- Drives and carries a 64 mm rear wheel of a combat robot; six a year.
- Datum: the hub's inner end; distances outward along the axle, in mm.
- Axle: fixed, 6 mm. Two flanged bushes, 8 outside and 7 long under the flange, go in from the ends; their flanges stand 14.8 apart.
- Belt: S3M (3 mm pitch), 4 wide, centred at 5.5. A 16-tooth pulley at 2,430 rpm drives it, and the wheel should turn at about 865 rpm.
- The belt is fitted last, from outboard, before the wheel.
- Wheel: seats at 8 and is centred by a 16.2 bore. Four 2.9 mm thread-forming screws on a 26.6 circle reach 8.5 past its seat.
- A fixed brace lies 1.5 inboard of the datum.
- Loads: 150 N across the tyre, centred at 19.8, and 0.49 N m.

The speeds ask for 16 x 2430/865 = 45 teeth, which makes the pulley 42 mm across. Sintered PA12 gives such teeth without cutting, and with the axis upright they come out even. Nylon is also light, which matters at this size.

Only the inboard side has a flange, 45 mm across. The outboard side stays open so that the belt slides on last, and the wheel then closes it as the second flange.

The 16 mm hub runs the full 14.8 mm, to keep the bushes far apart. The tyre's load gives 150 x 12.4 = 1,850 N mm about the hub's middle, so the outer bush carries about 310 N, or 7 MPa. The bore is reamed through for both bushes in one pass, to 7.94 mm for a press fit.

Four bosses, 8.7 mm long, take the wheel's screws. They pass the hub's inner end by 0.7 mm and clear the brace by 0.8 mm. Pockets between them save mass.

The part in CadQuery (millimetres):

```python
"""Rear pulley. The belt slides on from outboard; the wheel is its second flange."""

from math import pi
import cadquery as cq

SMALL_PILOT = 2.2
FLANGE_T = 1
SHIM_T = 0.5
END_PLAY = 0.2
S3M = dict(width=4, back=0.5, land=0.38, high=1.05, foot=1.6, tip=0.7, pitch=3, groove=1.9, deep=1.2)
REAR_TEETH = 45
BODY_Y = 62
REAR_D = 64
REAR_Y = 75.5
WHEEL_PCD, WHEEL_HUB_D, REAR_FLANGE_D, REAR_FACE = 26.6, 16, 45, 4.8
WHEEL_BOSS_D = 6.4
BRACE_T = 4
REAR_SHOULDER = 40
REAR_AXLE_Y = 43.5
BUSH_D = 8
BUSH_WALL = 1
REAR_HUB_Y = BODY_Y + BRACE_T + SHIM_T + BUSH_WALL
REAR_HUB_L = REAR_AXLE_Y + REAR_SHOULDER - END_PLAY - BUSH_WALL - REAR_HUB_Y
SEAT_PRESS = 0.06


def pitch_r(belt, teeth):
    return teeth * belt["pitch"] / (2 * pi)


def tip_r(belt, teeth):
    return round(pitch_r(belt, teeth) - belt["land"] - 0.05, 2)


def toothed(belt, teeth, length):
    """A pulley's toothed rim, with one groove on +x."""
    grooves = (
        cq.Workplane("XY")
        .polarArray(tip_r(belt, teeth), 0, 360, teeth)
        .slot2D(2 * belt["deep"], belt["groove"])
        .extrude(length)
    )
    return cq.Workplane("XY").circle(tip_r(belt, teeth)).extrude(length).cut(grooves)


def wheel_pockets(r, depth):
    """Four pockets out to that radius, between the spokes that take the wheel's screws"""
    return (
        cq.Workplane("XY")
        .circle(r)
        .circle(WHEEL_HUB_D / 2 + 2)
        .extrude(depth)
        .cut(cq.Workplane("XY").box(REAR_D, WHEEL_BOSS_D, 3 * depth))
        .cut(cq.Workplane("XY").box(WHEEL_BOSS_D, REAR_D, 3 * depth))
        .edges("|Z")
        .fillet(1.5)
    )


face = REAR_Y - REAR_HUB_Y
rim = toothed(S3M, REAR_TEETH, REAR_FACE).cut(
    wheel_pockets(tip_r(S3M, REAR_TEETH) - S3M["deep"] - 2, REAR_FACE)
)
flange = (
    cq.Workplane("XY", origin=(0, 0, face - REAR_FACE))
    .circle(REAR_FLANGE_D / 2)
    .extrude(-FLANGE_T)
)
pulley = (
    cq.Workplane("XY")
    .circle(WHEEL_HUB_D / 2)
    .extrude(REAR_HUB_L)
    .edges("%CIRCLE")
    .chamfer(0.5)
    .union(rim.translate((0, 0, face - REAR_FACE)))
    .union(flange)
)

# for the two bushes
pulley = (
    pulley.faces(">Z")
    .workplane()
    .cskHole(BUSH_D - SEAT_PRESS, BUSH_D + BUSH_WALL, 90)
    .faces("<Z")
    .workplane()
    .cskHole(BUSH_D - SEAT_PRESS, BUSH_D + BUSH_WALL, 90)
)

# bosses for the wheel's screws
bosses = (
    cq.Workplane("XY", origin=(0, 0, face))
    .polarArray(WHEEL_PCD / 2, 0, 360, 4)
    .circle(WHEEL_BOSS_D / 2 - 0.1)
    .extrude(-8.7)
)
pulley = (
    pulley.union(bosses)
    .faces(">Z")
    .workplane()
    .polarArray(WHEEL_PCD / 2, 0, 360, 4)
    .hole(SMALL_PILOT)
)

result = pulley
```
